Molten plastic leaves a 3D printer through this part, as a 0.5 mm strand. Heights are from the outlet face. A heater block with a through thread M6 begins at 13 mm. Inside it, at 21 mm, ends a steel barrel with a 2 mm bore, and the joint with that end must seal. The plastic is at up to 260 °C and is pushed by 50 N on a 1.75 mm filament. A wiper's edge stands at 0.5 mm and sweeps across the outlet; the technician sets it by eye, 1 mm below a visible edge on this part. The part is changed hot, with a spanner holding the block. Each printer has two, so 2,000 are needed a year.

The part must conduct heat and take a fine bore, so it is turned from brass C360, micro-drilled, and nickel plated.

Its M6 stub ends at 21 mm, against the barrel. The Ø12 body stops at 12 mm, 1 mm short of the block. That gap makes the tip tighten on the barrel's end, where the seal is, and not on the block.

The filament's push makes 50 / 2.4 = 21 MPa. At the stub's relief groove the wall is 1.3 mm and sees about 31 MPa.

The 2 mm bore runs down to a drill cone, and the last 1.2 mm is the 0.5 mm outlet. Outside, a small cone 1.5 mm high meets the wiper. A Ø13 flange above it is the edge to set the wiper by. A 2.5 mm hole in the side takes a pin spanner.

The part in build123d (millimetres):

```python
"""Jet tip."""

from build123d import *

TIP_D, TIP_FLANGE, TIP_CONE, TIP_L, TIP_STUB, NOZZLE = 12, 13, 1.5, 12, 9, 0.5
MELT_D, MELT_END, TIP_PIN = 2, 1.65, 2.5
Y = Vector(0, 1, 0)


def turned(profile):
    """A round piece from its half section, (radius, z)."""
    with BuildPart() as piece:
        with BuildSketch(Plane.XZ):
            Polygon(*profile, align=None)
        revolve(axis=Axis.Z)
    return piece.part


TIP_OUTLINE = [(0.6, 0), (2.5, TIP_CONE), (TIP_FLANGE / 2, TIP_CONE), (TIP_FLANGE / 2, TIP_CONE + 1), (TIP_D / 2, TIP_CONE + 1), (TIP_D / 2, TIP_L),
               (2.3, TIP_L), (2.3, TIP_L + 1.5), (3, TIP_L + 1.5), (3, TIP_L + TIP_STUB - 0.7), (2.3, TIP_L + TIP_STUB)]

with BuildPart() as tip:
    add(turned([(NOZZLE / 2, 0), *TIP_OUTLINE, (MELT_D / 2, TIP_L + TIP_STUB), (MELT_D / 2, MELT_END), (NOZZLE / 2, MELT_END - 0.3 * (MELT_D - NOZZLE))]))
    with Locations(Plane((0, TIP_D / 2, TIP_L - 4), z_dir=-Y)):  # for a pin spanner
        add(turned([(0, 0), (TIP_PIN / 2, 0), (TIP_PIN / 2, TIP_PIN), (0, 1.3 * TIP_PIN)]), mode=Mode.SUBTRACT)

result = tip.part
```
